A welding robot's torch cable runs above the forearm and must be held clear of it, while sliding lengthways as the wrist moves.

Datum: the middle between two M6 threads on the forearm's top pad; x forward along the forearm, z up.
- Threads at y = ±15. The pad is flat from x = −12 to 28 and 48 mm wide.
- The cable, 35 mm thick, passes along x in a rubber grommet made for a 48 mm hole in 6 mm plate. The hole's centre is at x = 31, z = 208.
- The cable may drag with up to 100 N along x.
- Spatter falls on it, and it is replaced now and then.
- One per robot, 400 a year.

The grommet asks for 6 mm plate, so the whole support can be one strip of it, laser-cut and bent once. S355 is stiff enough and takes zinc plating against rust.

The foot lies on the pad with two 6.6 mm holes. A bend of 10 mm inner radius turns the strip upright, its outer face at x = 34, so the middle of the plate stands at 31. The leg is 46 mm wide and ends in a ring 60 mm across round the 48 mm hole, which leaves 6 mm of steel all round.

The worst load is the drag along x, as it bends the strip the weak way. Across the foot's two holes it is 100 N × 205 mm on 32.8 by 6 mm, or 104 MPa, and the leg bends by about 1.4 mm at the eye. That is well within S355, so the leg needs no rib.

The model, in OpenSCAD:

```openscad
// Cable support.

$fn = 96;

CLEAR_6 = 6.6;
TIE_PITCH = 30;

SUPPORT_PAD = 66;
SUPPORT_EYE = 274;
EYE_BORE = 48;

// Angle
t = 6;
reach = 34;
heel = 10;
width = 46;
radius = 10;

heel_fillet = 4;
outer = radius + t;
eps = 0.01;

module tie_screws() {
    for (k = [-TIE_PITCH / 2, TIE_PITCH / 2])
        translate([0, k]) children();
}

module foot_flat(length) {
    difference() {
        hull() {
            for (side = [-1, 1])
                translate([-heel + heel_fillet, side * (width / 2 - heel_fillet)])
                    circle(heel_fillet);
            translate([0, -width / 2]) square([length, width]);
        }
        tie_screws() circle(d = CLEAR_6);
    }
}

module bend() {
    rotate([90, 0, 0])
        linear_extrude(width, center = true)
            intersection() {
                difference() {
                    circle(outer);
                    circle(radius);
                }
                translate([0, -outer - eps]) square(outer + eps);
            }
}

module post_flat() {
    length = SUPPORT_EYE - SUPPORT_PAD - t - radius;
    difference() {
        union() {
            translate([0, -width / 2]) square([length, width]);
            translate([length, 0]) circle(EYE_BORE / 2 + 6);
        }
        translate([length, 0]) circle(EYE_BORE / 2);
    }
}

union() {
    linear_extrude(t) foot_flat(reach - outer);
    translate([reach - outer, 0, outer]) bend();
    translate([reach, 0, outer])
        rotate([0, -90, 0])
            linear_extrude(t) post_flat();
}
```
